The deep end of an electronics cover needs two posts to stand on, 600 a year. Each rises from a heat sink's front face, where there is an M3 thread right through 3.2 mm of aluminium and at least 15.5 mm of free space behind. The cover's inner face is 43.9 mm in front of that face. Its M2.5 x 8 screw comes through 1.2 mm of sheet and a 0.5 mm washer.

A cooling fin passes 7.1 mm from the post's axis, and a 4.5 mm screw head stands 6.9 mm from it, centre to centre. Cover and circuit board weigh about 0.1 kg. A stepper motor shakes the whole, and the cover comes off for service, so the post must not turn out with its screw.

The post must stay put while the cover's screw is undone, so it needs its own lock and something for a spanner. I turn it from 6.35 mm hexagon bar in 6061, with an M3 stud in one piece. A spring washer of 0.8 mm goes under it, and the body is therefore 43.1 mm long to make up the 43.9.

The hexagon's corners reach 3.7 mm from the axis. The neighbouring screw head begins at 4.6 mm and the fin at 7.1 mm, so both stay clear.

The stud is 6.5 mm long, and its first 1 mm is relieved to 2.3 mm where the threading tool runs out. The washer hides most of that relief, so the sink's thread is used almost fully. With so thin a neck in aluminium, I limit tightening to 0.2 N m. The far end is tapped M2.5, 7.2 mm deep, because the cover's screw reaches 6.3 mm in.

CAD program (build123d, mm):

```python
"""Long standoff. z = 0 is the foot of the hexagon, on its washer 0.8 in front of the heat sink's face; the stud points to -z."""

from build123d import *

PX = (1, 0, 0)
PY = (0, 1, 0)
PZ = (0, 0, 1)
NZ = (0, 0, -1)
PITCH = {2.5: 0.45, 3: 0.5, 4: 0.7, 5: 0.8}
AXIS_X = -34.5
SHELF_W = 58
RIGHT = AXIS_X + SHELF_W / 2
SPACER_L = 3.2
ADAPTER_X = RIGHT + SPACER_L
ADAPTER_T = 2.5
STANDOFF_L = 18
SINK_X = ADAPTER_X + ADAPTER_T + STANDOFF_L
SINK_T = 3.2
COVER_T = 1.2
COVER_X = 66.5
COVER_LOW_X = 40.6
HEX_AF, STUD_L = 6.35, 6.5
STUD_WASHER = 0.8  # a spring washer locks each stud and takes up its thread relief; 0.2 N m
HEX_THREAD = 7.2
LONG_L, SHORT_L = (x - COVER_T - SINK_X - SINK_T - STUD_WASHER for x in (COVER_X, COVER_LOW_X))
ON_FLOOR = (Align.CENTER, Align.CENTER, Align.MIN)


def at(point, way=PZ, turn=0):
    """A place at the point, with its z axis along the way."""
    return Plane(point, x_dir=PY if way[0] else PX, z_dir=way).location * Rot(0, 0, turn)


def bore(mouths, way, d, depth, mode=Mode.SUBTRACT):
    with Locations(*[at(mouth, way) for mouth in mouths]):
        Cylinder(d / 2, depth, align=ON_FLOOR, mode=mode)


def blind_tap(mouths, way, d, depth):
    """A thread, and its pilot hole 2.5 pitches deeper."""
    bore(mouths, way, d, depth)
    bore(mouths, way, d - PITCH[d], depth + 2.5 * PITCH[d])


def turned(outline):
    """A round piece from its (radius, z) outline."""
    with BuildPart() as piece:
        with BuildSketch(Plane.XZ):
            Polygon(*outline, align=None)
        revolve(axis=Axis.Z)
    return piece.part


STUD = [(0, -STUD_L), (1.1, -STUD_L), (1.5, 0.4 - STUD_L), (1.5, -1), (1.15, -1), (1.15, 0), (0, 0)]
length = LONG_L

with BuildPart() as standoff:
    with BuildSketch():
        RegularPolygon(HEX_AF / 2, 6, major_radius=False)
    extrude(amount=length)
    add(turned(STUD))
    blind_tap([(0, 0, length)], NZ, 2.5, HEX_THREAD)

result = standoff.part
```
